The opening of an enamelled kettle needs a lining that protects its edge from chipping and gives the lid something hard to sit on and snap under. With the top of the enamelled rim as datum, the edge is 1.1 mm thick, its hole is 108.5 mm across and the rim is flat out to a diameter of 113 mm, then rounds down; the lid has a flat seat inside a diameter of 119.7 mm and a plug of 106.3 mm that must drop through, and two spring noses reach out to a diameter of 108.5 mm below the lining and pull up on it with as much as 23 N in all before they let go; snapping the lid on pushes down on it with as much as 26 N. It lives in steam, can't be fired with the enamel, and is wanted 30,000 times a year.

It goes on after firing, and nothing may be drilled or welded there, so I fold it round the edge. Soft 304 stainless, 0.4 mm thick, rolls shut without cracking and doesn't rust in steam.

It starts as a blanked flat ring with its bore flanged down into a collar of 107.8 mm, which drops into the 108.5 mm hole with 0.7 mm of play. The collar is then rolled outward under the rim and lies flat for 2 mm, which uses the rim's flat part. The fold leaves a 1.1 mm gap, just the enamelled edge, so it grips without crushing the glass.

The finished bore is 107 mm, which gives the plug 0.7 mm of play. The rounded fold leads the plug in and is the bead that the spring noses catch under.

Outside, the ring reaches 121.6 mm, past the lid's edge, and turns down with a 2.1 mm radius, so no raw edge faces the hand.

The model, in FreeCAD:

```python
"""Rim ring. Covers the edge of the opening, and is rolled shut under it to the thickness of the enamelled sheet.

Z points up from the top of the bare steel, 0.15 below the top of the enamelled rim.
"""

import math

import FreeCAD as App
import Part
from FreeCAD import Vector

WALL = 0.8
ENAMEL_T = 0.15  # on each side of the steel
FOIL = 0.4  # stainless strip
RIM_D, RIM_R = 121.6, 2.1
RIM_BORE, BEAD_R, BEAD_LAP = 107, WALL / 2 + ENAMEL_T + FOIL, 2  # hemmed round the enamelled edge and flat under it

top = ENAMEL_T + FOIL
rim_x, rim_z = RIM_D / 2 - RIM_R, top - RIM_R  # centre of the rim's bend
bead_x, bead_z = RIM_BORE / 2 + BEAD_R, top - BEAD_R  # centre of the bead's bend
rim_inner, bead_inner = RIM_R - FOIL, BEAD_R - FOIL
diagonal = math.sqrt(0.5)


def line(start, end):
    return Part.LineSegment(Vector(start[0], 0, start[1]), Vector(end[0], 0, end[1])).toShape()


def arc(start, middle, end):
    return Part.Arc(*[Vector(x, 0, z) for x, z in (start, middle, end)]).toShape()


profile = Part.Wire([
    # outside of the strip, from the rim to the end of the lap
    arc(
        (rim_x + RIM_R, rim_z),
        (rim_x + RIM_R * diagonal, rim_z + RIM_R * diagonal),
        (rim_x, top),
    ),
    line((rim_x, top), (bead_x, top)),
    arc((bead_x, top), (bead_x - BEAD_R, bead_z), (bead_x, bead_z - BEAD_R)),
    line((bead_x, bead_z - BEAD_R), (bead_x + BEAD_LAP, bead_z - BEAD_R)),
    # and back along its inside
    line((bead_x + BEAD_LAP, bead_z - BEAD_R), (bead_x + BEAD_LAP, bead_z - bead_inner)),
    line((bead_x + BEAD_LAP, bead_z - bead_inner), (bead_x, bead_z - bead_inner)),
    arc(
        (bead_x, bead_z - bead_inner),
        (bead_x - bead_inner, bead_z),
        (bead_x, bead_z + bead_inner),
    ),
    line((bead_x, bead_z + bead_inner), (rim_x, rim_z + rim_inner)),
    arc(
        (rim_x, rim_z + rim_inner),
        (rim_x + rim_inner * diagonal, rim_z + rim_inner * diagonal),
        (rim_x + rim_inner, rim_z),
    ),
    line((rim_x + rim_inner, rim_z), (rim_x + RIM_R, rim_z)),
])

result = Part.Face(profile).revolve(Vector(0, 0, 0), Vector(0, 0, 1), 360)
Part.show(result)
```
